- Carries and turns a wiping disc under a window robot; 70 rpm, both ways.
- Datum: lower face of the lower bearing; heights upward.
- Two 8 x 16 x 5 mm ball bearings, at 0 to 5 mm and 16.5 to 21.5 mm.
- Between them a nylon gear, 7.8 mm wide from 5.4 mm up, must turn with the shaft without play.
- Below, a steel disc hub from -11.5 to -4.5 mm must turn with it too, and come off downward after one M3 screw.
- Torque 1.35 N m, 1.9 N m at peak. Suction loads the shaft with 42 N along its axis, which the bearings must take.
- The lower end stands in damp air. Quantity: 100,000 a year.

Damp air at the lower end asks for stainless steel, and grade 303 turns and taps easily. The shaft is 33 mm long. Its two journals are ground to 8.005 mm for a light press in the bearings.

Between them it swells to a 10 mm collar, whose ends are the bearings' shoulders and pass on the suction's thrust. Most of the collar is milled to a hexagon 8.7 mm across flats. The nylon gear is pressed down it, so the torque spreads over six faces, and a 0.4 mm ledge of full collar stops it at the right height.

For the disc there are two flats, 5.5 mm apart, which let the hub slide off. An M3 thread 8 mm deep in the end takes its screw. This is the weakest section. Counted only as a 5.5 mm round with a 3 mm hole, it sees about 64 MPa of shear at 1.9 N m.

The part in FreeCAD (millimetres):

```python
"""Output shaft. z points up; the datum, the lower bearing's lower face, lies at z = 21."""

import math
import FreeCAD as App
import Part
from FreeCAD import Vector

GEAR_Z = (26.4, 34.2)
BEARING_W = 5
BEARING_Z = (21, 37.5)
JOURNAL_D = 8.005
SHAFT_Z, SHAFT_TOP, SHAFT_COLLAR = 9.5, BEARING_Z[1] + BEARING_W, 10
HUB_FLATS, HUB_FLATS_TOP, HUB_SCREW = 5.5, 17, (3, 8)
GEAR_HEX = 8.7


def tan(angle):
    return math.tan(math.radians(angle))


def half_section(points):
    """A section in r, z."""
    corners = [Vector(0, r, z) for r, z in points]
    return Part.Face(Part.makePolygon(corners + corners[:1]))


def turned(points):
    return half_section(points).revolve(Vector(0, 0, 0), Vector(0, 0, 1), 360)


journal, collar, shoulder = JOURNAL_D / 2, SHAFT_COLLAR / 2, BEARING_Z[0] + BEARING_W
shaft = turned([(0, SHAFT_Z), (journal - 0.4, SHAFT_Z), (journal, SHAFT_Z + 0.4), (journal, shoulder), (collar, shoulder), (collar, BEARING_Z[1]),
                (journal, BEARING_Z[1]), (journal, SHAFT_TOP - 0.4), (journal - 0.4, SHAFT_TOP), (0, SHAFT_TOP)])
# two flats for the disc's hub, and a hexagon for the gear
for count, across, low, high in ((2, HUB_FLATS, SHAFT_Z, HUB_FLATS_TOP), (6, GEAR_HEX, GEAR_Z[0], BEARING_Z[1])):
    box = Part.makeBox(4, 2 * SHAFT_COLLAR, high - low, Vector(across / 2, -SHAFT_COLLAR, low))
    for i in range(count):
        shaft = shaft.cut(box.rotated(Vector(0, 0, 0), Vector(0, 0, 1), 90 + i * 360 / count))
tapped, drilled = SHAFT_Z + HUB_SCREW[1], SHAFT_Z + HUB_SCREW[1] + 2
shaft = shaft.cut(turned([(0, SHAFT_Z), (1.5, SHAFT_Z), (1.5, tapped), (1.25, tapped), (1.25, drilled), (0, drilled + 1.25 / tan(59))]))

result = shaft
Part.show(result)
```
